- Carries a stepper motor under a pump, with its guide pin and home sensor. Datum: the motor's axis on the upper face.
- Motor, size 23, against the lower face: 38.1 mm pilot, 1.6 mm high, and four 5 mm clearance holes on a 47.14 mm square.
- Four posts stand on the upper face on an 82 mm square, held by M4 screws from below.
- A 5 mm guide pin stands at (0, 25).
- Sensor: two M3 screws at (0, -23.5) and (0, -42.5).
- Cable mounts, one M3 screw each, at (26, -33), (33, 26) and (38, -11). A second drive has them mirrored in x.
- Box walls: 55.5 mm away in y, 53.5 mm in x.
- The motor pulls down with up to 595 N.
- 600 a year, half for each drive.

A flat plate does the whole job: 92 x 92 x 5 mm in 6061-T6, laser cut, with the pilot bored to 38.2 mm and the holes drilled on a mill.

The load of 595 N runs from the motor's screws out to the posts, 149 N to each corner over a lever of 24.7 mm. Across the corner at a motor screw the section is 58 mm wide, less its holes, so the stress is 6 x 149 x 24.7 / (58 x 5²) = 15 MPa.

The motor's holes are tapped M4, so its screws come up through the motor's flange and need no nuts. The posts' holes are plain, 4.5 mm, which lets the drive be centred before tightening. The guide pin's hole is drilled under size and reamed to 4.98 mm, a press fit.

The cable mounts' holes are made on both sides of the centre line. Three stay empty on each plate, but one part serves both drives.

The part in FreeCAD (millimetres):

```python
"""Motor plate. The origin is on the motor's axis at the lower face; the brief's datum, the upper face, is at z = 5."""

import FreeCAD as App
import Part
from FreeCAD import Vector

CLEAR = {2.5: 2.9, 3: 3.4, 4: 4.5}
POST_GRID = 82
MOUNT_W = 92
MOUNT_T = 5
MOTOR_GRID = 47.14
PILOT = 38.1
PIN_D = 5
PIN_Y = 25
FLAG_Y = -33
SENSOR_EARS = 19
ANCHORS = {"home": (26, FLAG_Y, 180), "signal": (33, 26, 0), "motor": (38, -11, -90)}  # each mount's screw, and its bridge's heading; the last is under the motor plate


def grid(x, y, at=(0, 0)):
    return [(at[0] + i * x / 2, at[1] + j * y / 2) for i in (1, -1) for j in (1, -1)]


def holes(points, radius):
    return [Part.makeCylinder(radius, MOUNT_T + 2, Vector(x, y, -1)) for x, y in points]


SENSOR_HOLES = [(0, FLAG_Y - SENSOR_EARS / 2), (0, FLAG_Y + SENSOR_EARS / 2)]
ANCHOR_HOLES = [(side * x, y) for side in (1, -1) for x, y, _ in ANCHORS.values()]  # on both sides, so that one plate serves both drives

plate = Part.makeBox(MOUNT_W, MOUNT_W, MOUNT_T, Vector(-MOUNT_W / 2, -MOUNT_W / 2, 0))
plate = plate.makeFillet(5, [e for e in plate.Edges if e.BoundBox.ZLength > MOUNT_T / 2])

cutters = holes([(0, 0)], PILOT / 2 + 0.05)
cutters += holes(grid(POST_GRID, POST_GRID), CLEAR[4] / 2)
cutters += holes(grid(MOTOR_GRID, MOTOR_GRID), 4 / 2)
cutters += holes(SENSOR_HOLES + ANCHOR_HOLES, 3 / 2)
cutters += holes([(0, PIN_Y)], PIN_D / 2 - 0.01)

result = plate.cut(cutters)
Part.show(result)
```
